The forearm of a submersible's arm has two equal sides, and we need the outer member of each. Inside it lies a 6 mm aluminium web on the same pivots. Positions are from the elbow pivot, toward the wrist and up:

- elbow: 23 mm bush at (0, 0)
- wrist: 20 mm pin at (453, -201)
- elbow cylinder: 20 mm pin at (82, -63), pushing up to 12.6 kN on both sides together
- wrist cylinder: 20 mm pin at (231, -64)
- spacers, M8 screws: (92, 22) and (252, -173)

Held straight out, the arm grips 23 kg at 1.03 m from the elbow, and its own hand adds 9 kg at 0.78 m. It works in salt water and gets scraped on rock. Eight a year.

The web already closes the side, so the outer member can be open: straight bars from pin to pin. I cut it by laser from 6 mm 316, which stands scraping and salt water without paint. Both sides use the same flat piece. The laser doesn't hold the fit of a pin or a pressed bush, so it cuts those four holes 0.5 mm small, and they are reamed to 20 H7 and 23 H7. In salt water bare 316 eats the aluminium that it touches, so a thin film of polysulphide jointing compound goes between it and the web.

The bars are 12 mm wide. At the lower spacer, 300 mm along the forearm, the load bends it with 23 x 9.81 x 0.73 + 9 x 9.81 x 0.48 = 207 Nm. The outer bars are about 83 mm apart there, so each side's bar carries 1.25 kN, or 1,250 / 72 = 17 MPa, even without the web.

The cylinder's pin is the harder spot. Half its push is 6.3 kN, and on this member alone it bears with 6,300 / (20 x 6) = 53 MPa. So every hole has a ring of 8 mm of steel round it.

The model, in FreeCAD:

```python
"""Forearm truss. x runs toward the wrist and y up, with the elbow pivot at (59, 823)."""

import math
import FreeCAD as App
import Part
from FreeCAD import Vector

ELBOW = (59, 823)
WRIST = (512, 622)
ELBOW_RAM = ((178, 470), (141, 760))
WRIST_ANCHOR = (290, 759)
FORE_NODES, FORE_SPACERS = [(151, 845), (311, 650), (429, 673), (400, 638)], [(151, 845), (311, 650)]
FORE_T = 6
TRUSS_BAR = 12
PIN_D = 20
BUSH_D = 23
CLEARANCE = {3: 3.4, 4: 4.5, 5: 5.5, 6: 6.6, 8: 9, 10: 11, 12: 13.5, 16: 17.5, 20: 22}


def sin(angle):
    return math.sin(math.radians(angle))


def cos(angle):
    return math.cos(math.radians(angle))


def polar(radius, angle, centre=(0, 0)):
    return centre[0] + radius * cos(angle), centre[1] + radius * sin(angle)


def heading(a, b):
    return math.degrees(math.atan2(b[1] - a[1], b[0] - a[0]))


def bar(a, b, width, thickness):
    """A flat bar with round ends from a to b."""
    angle = heading(a, b)
    p = [
        Vector(*polar(width / 2, angle + turn, end), -thickness / 2)
        for end, turn in ((a, -90), (b, -90), (b, 0), (b, 90), (a, 90), (a, 180))
    ]
    wire = Part.Wire([
        Part.LineSegment(p[0], p[1]).toShape(),
        Part.Arc(p[1], p[2], p[3]).toShape(),
        Part.LineSegment(p[3], p[4]).toShape(),
        Part.Arc(p[4], p[5], p[0]).toShape(),
    ])
    return Part.Face(wire).extrude(Vector(0, 0, thickness))


def discs(radius, places, thickness):
    """Round discs, centred on z = 0."""
    return [Part.makeCylinder(radius, thickness, Vector(x, y, -thickness / 2)) for x, y in places]


FORE_HOLES = [(BUSH_D, [ELBOW]), (PIN_D, [WRIST, ELBOW_RAM[1], WRIST_ANCHOR]), (CLEARANCE[8], FORE_SPACERS)]


def make_truss(thickness, bars, holes):
    bosses, cutters = [], []
    for d, places in holes:
        bosses += discs(d / 2 + 8, places, thickness)
        cutters += discs(d / 2, places, thickness + 2)
    truss = Part.makeCompound(bosses)
    for a, b in bars:
        truss = truss.fuse(bar(a, b, TRUSS_BAR, thickness))
    return truss.cut(cutters).removeSplitter()


(crest, belly, top_front, low_front), eye = FORE_NODES, ELBOW_RAM[1]
ring = [ELBOW, eye, belly, WRIST, crest]

result = make_truss(FORE_T, [*zip(ring, ring[1:] + ring[:1]), (crest, eye), (eye, WRIST_ANCHOR), (WRIST_ANCHOR, belly), (top_front, low_front)], FORE_HOLES)
Part.show(result)
```
